This plate hangs a downward-looking camera housing under a vehicle's frame and keeps the housing's window in place. One a year, in sea water.

Take the lens axis as datum. The housing's flange is 75 mm across, with six M4 threads on a 33 mm radius, the first straight ahead. The window, 57 mm across, lies flush in the flange, and the view through it is 44 mm wide. Two square frame bars, 25.4 mm wide, run fore and aft with their centres 77 mm to each side. Their undersides are level with the flange. Each has vertical M5 bolt holes 10 mm ahead of and behind the axis. Another plate's edge lies 45 mm aft. Someone lifting the vehicle may push on the middle with 150 N.

Flange and bars share one level, so a flat plate does the job with no bends or spacers. It is cut by laser from 4.76 mm 5052 sheet, holes included, then tumbled and anodised.

A 36 mm wide strip spans the two bars and ends flush with their outer sides. Round the camera it widens to a disc of 81 mm, 3 mm beyond the flange, which stops 4.5 mm short of the plate behind. The opening is 44 mm, so it takes nothing from the view and still covers the window's rim by 6.5 mm all round, but for two slots.

The opening alone would be a pocket 4.76 mm deep, closed above by the window, and would take about 7 cm³ of air down with it, right across the view. So two slots, 8 mm wide and cut right through, run from the opening straight toward each bar and end 43 mm from the axis. That is 5.5 mm beyond the flange, and the air escapes past its edge as the water rises. They leave 28 mm of the strip's width, where the 150 N gives 75 × 40.7 / (28 × 4.76² / 6) = 29 MPa.

The weakest section runs fore and aft through the opening and two of the M4 holes, where 28 mm of width is left. With 150 N in the middle of a 154 mm span, that gives 5,775 / (28 × 4.76² / 6) = 55 MPa, without counting the stiff flange above. Radii of 5 mm ease the corners.

The part in OpenSCAD (millimetres):

```openscad
// Camera plate.

$fn = 96;

STRUT = 25.4;
STRUT_Y = 77;
STRUT_OUT = STRUT_Y + STRUT / 2;
PLATE_T = 4.76;
POT_R = 37.5;
POT_BORE_R = 22;
POT_SCREW_R = 33;
POT_PLATE_W = 36;
POT_BOLTS = 20;
VENT_W = 8;
VENT_END = 43;  // the slots end beyond the flange, so that air escapes from under the window
CLEARANCE_M4 = 4.5;
CLEARANCE_M5 = 5.5;
FILLET_R = 5;

module outline() {
    // fillets where the strips meet the disc
    offset(r = -FILLET_R) offset(delta = FILLET_R) union() {
        circle(POT_R + 3, $fn = 192);
        // strip with rounded corners
        offset(r = FILLET_R)
            square([POT_PLATE_W - 2 * FILLET_R, 2 * (STRUT_OUT - FILLET_R)], center = true);
    }
}

// both vent slots, across the opening
module vents() {
    hull()
        for (y = [-1, 1] * (VENT_END - VENT_W / 2))
            translate([0, y]) circle(d = VENT_W);
}

module pot_rim_holes() {
    for (a = [0 : 60 : 300])
        rotate(a) translate([POT_SCREW_R, 0]) circle(d = CLEARANCE_M4);
}

module pot_plate_holes() {
    for (x = [-1, 1] * POT_BOLTS / 2, y = [-STRUT_Y, STRUT_Y])
        translate([x, y]) circle(d = CLEARANCE_M5);
}

linear_extrude(PLATE_T)
    difference() {
        outline();
        circle(POT_BORE_R, $fn = 192);
        vents();
        pot_plate_holes();
        pot_rim_holes();
    }
```
